Design the driven gear between a robot's 400 W motor and a hypoid pinion. It must turn three times slower than the motor.

Datum: the end face of the pinion shaft's bearing stack, lengths along the shaft away from it.
- Shaft: 14 mm with a 5 x 5 key; an M12x1 nut bears on our far face at 22 mm. The nut's pull must go through our part onto the last bearing's inner ring, about 22 mm across.
- A fixed retainer with a 29 mm opening surrounds the shaft; its screw heads reach to 10 mm.
- Motor pinion: 20 teeth, module 1, 20° pressure angle, teeth from 11 to 23 mm, axis 40 mm away.
- The room is 68 mm in diameter.

Torque at our shaft is 3.9 N m rated and 10.2 N m peak, at up to 1,500 rpm in oil. One per arm, 1,200 yearly.

Three to one on a 20-tooth pinion means 60 teeth of module 1, which fits the 40 mm centre distance. The tip diameter is 62 mm, leaving 3 mm to the wall.

The hub does two jobs. At 22.4 mm diameter it passes through the retainer and clamps the inner ring. At 12 mm long it carries the toothed rim 2 mm clear of the screw heads. The rim is 10 mm wide, from 12 to 22, so the pinion's teeth overlap it by 1 mm at each side.

At the peak the teeth carry 10.2 N m / 30 mm = 340 N. The flanks then see about 190 × 2.5 × √(340 / (10 × 20) × 4/3) = 715 MPa before any allowance for shock and uneven contact, and tempered 42CrMo4 bears about 770. That leaves a factor of only 1.16 on the load at the peak, which comes in starts and stops; at the rated torque the flanks see 440 MPa, and the factor is 3. Shock and uneven contact ask for about 1.4 on the load, which makes 715 × √1.4 = 845 MPa at the peak: flanks that are only tempered fall short, and would pit in time. I turn it from tempered bar, broach the keyway, grind the bore and hob the teeth last, true to that bore, so no quench distorts them afterwards. One step must be added: after hobbing, this wheel and the motor pinion are gas nitrided at about 510 °C, with their bores masked. That is below the tempering heat, so the teeth hardly move, and nitrided flanks bear about 1,000 MPa, a factor of 1.4 on the peak load with those allowances already in it. The thinnest place is the 1.6 mm of hub over the keyway's corners.

The model, in CadQuery:

```python
"""J4 spur wheel. Its hub, on z = 0, clamps the inner rings of the pinion's bearings."""

import math
import cadquery as cq

J4_MODULE = 1
J4_WHEEL = 60


def polar(r, angle):
    return r * math.cos(math.radians(angle)), r * math.sin(math.radians(angle))


def keyway(bore, width, depth, z0, z1):
    """A hub's keyway to DIN 6885, toward +x."""
    return cq.Workplane("XY", origin=(0, 0, z0)).box(bore / 2 + depth, width, z1 - z0, centered=(False, True, False))


def teeth(module, count, z0, z1, backlash=0.06):
    """Involute gaps of 20 degrees, cut round a blank; a tooth stands on +x."""
    pitch_r = module * count / 2
    base_r, root_r, out_r = pitch_r * math.cos(math.radians(20)), pitch_r - 1.25 * module, pitch_r + 1.1 * module

    def involute(r):
        angle = math.acos(min(base_r / r, 1))
        return math.tan(angle) - angle

    def flank(r, side):
        half = (math.pi * module / 2 + backlash) / (2 * pitch_r) + involute(r) - involute(pitch_r)
        return polar(r, side * math.degrees(half))

    start = max(base_r, root_r)
    radii = [start + (out_r - start) * k / 4 for k in range(5)]
    lower = [flank(r, -1) for r in radii]
    upper = [flank(r, 1) for r in reversed(radii)]
    gap = cq.Workplane("XY", origin=(0, 0, z0)).moveTo(*lower[0]).spline(lower[1:], includeCurrent=True)
    gap = gap.lineTo(out_r + module, 0).lineTo(*upper[0]).spline(upper[1:], includeCurrent=True)
    if start > root_r:
        gap = gap.lineTo(*flank(root_r, 1)).lineTo(*flank(root_r, -1))
    gap = gap.close().extrude(z1 - z0).val()
    gaps = [gap.rotate(cq.Vector(0, 0, 0), cq.Vector(0, 0, 1), 360 * (k + 0.5) / count) for k in range(count)]
    return cq.Workplane(obj=cq.Compound.makeCompound(gaps))


def tip_radius(module, count):
    return module * (count + 2) / 2


tip = tip_radius(J4_MODULE, J4_WHEEL)
profile = [
    (7, 0.5),
    (7.5, 0),
    (10.9, 0),
    (11.2, 0.3),
    (11.2, 11),
    (12.2, 12),
    (tip, 12),
    (tip, 22),
    (7, 22),
]

result = (
    cq.Workplane("XZ")
    .polyline(profile)
    .close()
    .revolve(360, (0, 0, 0), (0, 1, 0))
    .cut(keyway(14, 5, 2.3, 0, 22))
    .cut(teeth(J4_MODULE, J4_WHEEL, 12, 22))
)
```
